In a breaker's handle drive, a flat steel link joins a crank to a swinging bail. Each end needs a permanent pivot, carried on one side only.
- Link: 3.04 mm thick, with reamed 7.0 mm eyes in ends 12 mm wide. It must turn freely, through about 150 degrees at the crank.
- Crank and bail: 4.76 mm steel plates; their holes can be cut to suit.
- Room, from the plate's face on the link side: 6.2 mm. Beyond its far face: 4.4 mm. At the crank, a shaft sleeve passes 5.5 mm from the pivot's axis.
- Load across the pivot: 375 N at every reset. A handle forced with 150 N against welded contacts gives 2.5 kN (16.1 N·m / 6.34 mm).
- It is fitted from the link's side and never taken apart.
- Dry indoor cabinet.
- Two per unit, 6,000 a year.

A plain rivet would clamp the link when it is set. This one has a shoulder that seats on the plate, so setting the tail leaves the link free. The shoulder is 6.9 mm in a 7.0 mm eye and 3.34 mm long, which gives the link 0.3 mm of end play.

The tail is 5 mm thick. That leaves a seat about 0.9 mm wide round the plate's hole. Its end is set to 7.5 mm across and 1.5 mm high. The 10 mm head is 2 mm thick and stays within the 6.2 mm of room.

The link pulls 1.67 mm from the plate. At reset the tail sees 375 N x 1.67 mm / 12.3 mm³ = 51 MPa. A forced handle would give about 340 MPa if the tail took all the bending. The seated shoulder shares it, but this has to be tested.

Cold heading makes all the steps from wire without cutting, and soft C10C lets the tail spread. It is zinc plated.

CAD program (CadQuery, mm):

```python
"""Link rivet."""

import cadquery as cq

THICK = 4.76
GA11 = 3.04
HEAD_EDGE = 1
PLAY = 0.15
EYE_BORE = 7
EYE_TAIL = 5
LINK_RIVET = [(EYE_TAIL, THICK), (EYE_BORE - 0.1, GA11 + 2 * PLAY), (10, 2)]
sizes = LINK_RIVET

(tail_d, tail), (d, shoulder), (head_d, head) = sizes
rivet = (
    cq.Workplane("XY")
    .circle(d / 2)
    .extrude(shoulder)
    .faces("<Z")
    .workplane()
    .circle(tail_d / 2)
    .extrude(tail)
    .faces(">Z")
    .workplane()
    .circle(head_d / 2)
    .extrude(head)
    .faces(">Z")
    .edges()
    .fillet(HEAD_EDGE)
    .faces("<Z")
    .workplane()
    .circle(0.75 * tail_d)
    .extrude(1.5)  # set head
)

result = rivet
```
